This gear sits on the servo motor that turns the robot's tool flange. It drives a 54-tooth wheel of module 2 whose axis is 100 mm from the motor's.

Measured from the motor's face:
- the shaft is 24 mm across and 55 long, with a shoulder at 5, an 8 mm wide key from 11 to 47 and an M10 thread in its end;
- the wheel's teeth span 34 to 52;
- a larger wheel on the same axis as the first, 144 mm across its tips, begins at 55.

Motor and gear are fitted and removed as one, through a 98 mm hole. The gears run in grease in a closed case, at up to 3,550 rpm. The highest torque is 16 N m, from the motor's brake, in both directions. Backlash in the mesh should be about 0.14 mm, since it shows at the tool. We build 1,000 robots a year with one of these in each.

100 mm between axes at module 2 makes 100 teeth in all, so this gear has 46. Its tips are 96 mm across and pass the 98 mm hole.

The teeth run from 34 to 52, level with the wheel's, and stop 3 mm short of the larger wheel. The hub has to go on past that wheel's rim to reach the shaft's end. At 44 mm across it clears the tips by 100 - 22 - 72 = 6 mm.

The hub starts on the shaft's shoulder at 5 and ends at 56, 1 mm beyond the shaft. A washer and an M10 screw therefore clamp the gear and not the shaft. The keyway runs right through, which is easy to broach.

16 N m makes 350 N at the teeth, about 24 MPa at their roots, so accuracy and wear govern. I hob it in tempered 42CrMo4, with 0.07 mm taken off its teeth for backlash, grind the bore and nitride it.

CAD program (CadQuery, mm):

```python
"""Twist pinion."""

import math
import cadquery as cq

LEAD = 0.5  # lead-in chamfer


def polar(r, angle):
    return r * math.cos(math.radians(angle)), r * math.sin(math.radians(angle))


WRIST_MODULE, WRIST_TEETH = 2, 46
PRESSURE_ANGLE = 20
BACKLASH = 0.07  # off each gear's teeth: 0.14 a mesh, where ISO/TR 10064-2 asks 0.12
KEY_WIDTH, KEY_DEPTH = 8, 3.3  # DIN 6885, for a shaft of 24: width, depth in the hub


def half_gap(module, teeth, backlash, radius):
    """Degrees from the middle of a tooth gap to its involute."""
    r, angle = module * teeth / 2, math.radians(PRESSURE_ANGLE)
    pressure = math.acos(min(r * math.cos(angle) / radius, 1))
    return math.degrees((math.pi * module / 2 + backlash) / (2 * r) - math.tan(angle) + angle + math.tan(pressure) - pressure)


def gap_points(module, teeth, backlash):
    """One side of a tooth gap that lies on +x: the middle of its root, its foot, and three points of the involute, the last just outside the tips."""
    r = module * teeth / 2
    root, tip = r - 1.25 * module, r + 1.2 * module
    start = max(r * math.cos(math.radians(PRESSURE_ANGLE)), root + 0.45 * module)
    return (root, 0), *(polar(radius, half_gap(module, teeth, backlash, radius)) for radius in (root + 0.3 * module, start, (start + tip) / 2 - 0.1 * module, tip))


def tooth_gaps(module, teeth, start, end, backlash=BACKLASH):
    """What the hob takes from a spur gear; one gap lies on +x."""
    root, foot, *flank = gap_points(module, teeth, backlash)
    foot = (foot[0], foot[1] - 0.025 * module)
    heel = (root[0] + 0.06 * module, 0.7 * foot[1])

    def below(point):
        return point[0], -point[1]

    gap = (
        cq.Workplane("XY", origin=(0, 0, start - 0.01))
        .spline([below(flank[0]), below(foot), below(heel), root, heel, foot, flank[0]])
        .threePointArc(flank[1], flank[2])
        .lineTo(*below(flank[2]))
        .threePointArc(below(flank[1]), below(flank[0]))
        .close()
        .extrude(end - start + 0.02)
        .val()
    )
    return cq.Workplane("XY").polarArray(0, 0, 360, teeth).eachpoint(lambda loc: gap.moved(loc))


SHAFT_D, SHAFT_L, SHOULDER = 24, 55, 5  # wrist motor
WRIST_MOTOR_X = 66
GEAR_PLANE = (100, 118)
PINION_HUB_R, PINION_FLOOR = 22, SHAFT_L + 1

# From the motor's face.
back, front = (x - WRIST_MOTOR_X for x in GEAR_PLANE)
tip = WRIST_MODULE * (WRIST_TEETH / 2 + 1)
bore = SHAFT_D / 2

gear = (
    cq.Workplane("XZ")
    .moveTo(bore + LEAD, SHOULDER)
    .lineTo(PINION_HUB_R - 1, SHOULDER)
    .lineTo(PINION_HUB_R, SHOULDER + 1)
    .lineTo(PINION_HUB_R, back - 2)
    .tangentArcPoint((PINION_HUB_R + 2, back), relative=False)
    .lineTo(tip, back)
    .lineTo(tip, front)
    .lineTo(PINION_HUB_R + 1, front)
    .tangentArcPoint((PINION_HUB_R, front + 1), relative=False)
    .lineTo(PINION_HUB_R, PINION_FLOOR - 1)
    .lineTo(PINION_HUB_R - 1, PINION_FLOOR)
    .lineTo(bore, PINION_FLOOR)
    .lineTo(bore, SHOULDER + LEAD)
    .close()
    .revolve(360, (0, 0, 0), (0, 1, 0))
)

# The hub's keyway, on +x.
keyway = cq.Workplane("XY", origin=(0, 0, SHOULDER)).box(
    bore + KEY_DEPTH, KEY_WIDTH, PINION_FLOOR - SHOULDER, centered=(False, True, False)
)

result = gear.cut(tooth_gaps(WRIST_MODULE, WRIST_TEETH, back, front)).cut(keyway)
```
